This drive wheel of a toy robot must turn with its axle, yet slip when a child twists it. All heights run outward along the axle from the tyre's inner face. The axle is round from a shoulder at -1.6 to 4.7, and narrows outward at 0.7 degrees a side, from 5.8 mm to 5.65; beyond that sits a slip clutch, fixed to the axle, with its hub face, 8.6 across, at 4.7 and a bridge from hub to frame above 7.7. The clutch has two opposite sprung noses, 2 mm wide with 40 degree flanks, which press inward from 3.7 to 7.7, rest at a radius of 7.3 and may ride out to 8; its frame sweeps a radius of 18.8 above 3.7. It slips at 0.12 N m. The soft tyre is 8 mm wide with a 48.3 bore and six keyways, 2.2 wide and 0.85 deep, from 0 to 6.1. A cap enters from outside with a 45.4 spigot and four hooks of 22 radius, 8.6 to 13 mm either side of centre, whose barbs catch at 2.2. One slot in the spigot, 2.2 wide and open up to 7.7, lies on the centre line between the hooks, to set the cap's angle. The body's side lies at -1.7. Yearly need: 400,000.

The wheel is a bearing, a ratchet ring and a rim at once, and one ABS moulding does all three.

The hub's bore is 5.92 mm at its foot and narrows with the axle, so that it keeps 0.12 mm of play all along. It ends at 4.45, so the wheel has 0.25 mm of end play under the clutch and is never clamped. Round the hub stands a ring with 20 notches, from 8 mm radius at the crests to 7.3 at the roots. Their flanks, at 38 degrees, lie close to the noses' 40.

The web is 1.4 mm thick. Six spokes stiffen it, and end at a height of 3 mm so that the clutch frame passes over them when it slips.

The rim is 48.6 mm across, slightly larger than the tyre's bore, with six keys 0.6 mm high and a flange on the inner side. Inside it, four ledges hold the cap's hooks. Windows through the web lie under the ledges, so the mould forms their undersides without slides. A small rib in the rim sets the cap's angle.

CAD program (CadQuery, mm):

```python
"""Wheel."""

import math
import cadquery as cq

DRAFT = 0.7  # degrees
SLOPE = math.tan(math.radians(DRAFT))
TYRE_Y = 35
TYRE_W = 8
RIM_D = 48.6
RIM_BORE, RIM_KEYS, WHEEL_FOOT = RIM_D - 3, 6, -1.0
HOOK_Y = (8.6, 13)
HOOK_R = 22
HOOK_Z = 2
STUB_D = 5.8
STUB_SPAN = (39.7, 42.7)
HUB_D = 9.2
HUB_PLAY = 0.25  # the wheel's end play under the clutch, so that it is free to slip
NOTCHES, NOTCH_R, NOTCH_RAMP, SPOKE_H = 20, (6.2, 7.3, 8), 40, 3  # radii of the ring's bore, roots and crests
GEAR_ENDS = [(16.5, 20.6), (18.4, 23.2), (20.9, 27.9), (17.9, 33.4)]  # only the last value is used: the axle's shoulder, counted like TYRE_Y and STUB_SPAN from the robot's middle
JOURNAL_PLAY = 0.12
SIDES = (-1, 1)  # of the wheel's x axis, where the cap's hooks lie


def polar(radius, angle):
    return radius * math.cos(math.radians(angle)), radius * math.sin(math.radians(angle))


def pin_z(d, z0, z1, draft=DRAFT):
    """A round boss or hole on the wheel's axis, d across at z0, that narrows toward z1."""
    length = abs(z1 - z0)
    way = cq.Vector(0, 0, 1 if z1 > z0 else -1)
    end_r = d / 2 - length * math.tan(math.radians(draft))
    return cq.Workplane(obj=cq.Solid.makeCone(d / 2, end_r, length, cq.Vector(0, 0, z0), way))


def lead_in(d, z, depth):
    """A chamfer at the mouth of a hole; depth is negative where the hole goes down."""
    return pin_z(d + 2 * abs(depth), z, z + depth, 45)


def rib(xs, ys, zs):
    """A block that has its sizes at the first z and grows by the draft toward the second."""
    def end(z, grow):
        x0, x1 = min(xs) - grow, max(xs) + grow
        y0, y1 = min(ys) - grow, max(ys) + grow
        return cq.Wire.makePolygon([cq.Vector(x, y, z) for x, y in ((x0, y0), (x1, y0), (x1, y1), (x0, y1))], close=True)
    return cq.Workplane(obj=cq.Solid.makeLoft([end(zs[0], 0), end(zs[1], SLOPE * abs(zs[1] - zs[0]))], True))


def around(part):
    """The part at each of the rim's keys."""
    return cq.Workplane("XY").polarArray(0, 0, 360, RIM_KEYS).eachpoint(lambda loc: part.val().moved(loc))


def at_hooks(section, grow=0.0):
    """What a ring of that section leaves at the cap's four hooks."""
    hoop = cq.Workplane("XZ").polyline(section).close().revolve(360, (0, 0), (0, 1))
    low, high = (hook_lane(side, grow) for side in SIDES)
    return hoop.intersect(low.union(high))


def hook_lane(side, grow=0.0):
    return rib((-40, 40), (side * (HOOK_Y[0] - grow), side * (HOOK_Y[1] + grow)), (-2, TYRE_W + 2))


def hook_windows():
    """Under the wheel's four ledges, through its web."""
    bore, ledge = RIM_BORE / 2 + 0.1, HOOK_R + 0.1
    return at_hooks([(ledge - 0.9, -2), (bore + 0.1, -2), (bore, HOOK_Z + 0.2), (ledge, HOOK_Z + 0.35), (ledge - 0.6, HOOK_Z + 0.35)], 0.5)


def notch_outline(grow):
    """The clutch's ring, a notch on +y."""
    _, root, crest = NOTCH_R
    half = math.degrees((crest - root) / math.tan(math.radians(NOTCH_RAMP)) / crest)
    return [polar(r * (1 + grow / crest), 90 + 360 / NOTCHES * k + off) for k in range(NOTCHES) for r, off in ((crest, -half), (root, 0), (crest, half))]


foot, (neck, tip), hub = GEAR_ENDS[3][1] - TYRE_Y, (y - TYRE_Y for y in STUB_SPAN), HUB_D / 2
lean = SLOPE * TYRE_W

wheel = (
    cq.Workplane("XZ")
    .polyline([
        (0, foot), (hub - 0.3, foot), (hub, WHEEL_FOOT),
        (RIM_D / 2 + 1.5, WHEEL_FOOT), (RIM_D / 2 + 1.5, 0), (RIM_D / 2, 0), (RIM_D / 2 - lean, TYRE_W), (RIM_BORE / 2, TYRE_W),
        (RIM_BORE / 2 - lean, 0.4), (hub, 0.4), (hub - lean, neck - HUB_PLAY), (0, neck - HUB_PLAY),
    ])
    .close()
    .revolve(360, (0, 0), (0, 1))
)

ring_h = tip - 0.3
ring = (
    cq.Workplane("XY")
    .polyline(notch_outline(0.1)).close()
    .workplane(offset=ring_h)
    .polyline(notch_outline(0.1 - 1.4 * SLOPE * ring_h)).close()
    .loft(ruled=True)
    .cut(pin_z(2 * NOTCH_R[0], tip, -1))
)

spoke = rib((hub - 0.5, RIM_BORE / 2 + 0.3), (-0.5, 0.5), (SPOKE_H, 0))
key = rib((RIM_D / 2 - 0.5, RIM_D / 2 + 0.6), (-1, 1), (TYRE_W - 2, 0))
ledges = at_hooks([(HOOK_R + 0.1, HOOK_Z), (HOOK_R + 1.2, HOOK_Z - 0.6), (HOOK_R + 1.2, HOOK_Z + 3.1), (HOOK_R + 0.1, HOOK_Z + 1.7)], 0.3)

result = (
    wheel
    .union(ring)
    .union(around(spoke))  # spokes
    .union(around(key))  # keys that drive the tyre
    .union(rib((RIM_BORE / 2 - 1.3, RIM_BORE / 2 + 0.3), (-0.9, 0.9), (TYRE_W - 0.5, 0)))  # clocks the cap
    .union(ledges)
    .cut(hook_windows())
    .cut(pin_z(STUB_D + JOURNAL_PLAY, foot, neck))
    .cut(lead_in(STUB_D, foot, 0.2))
)
```
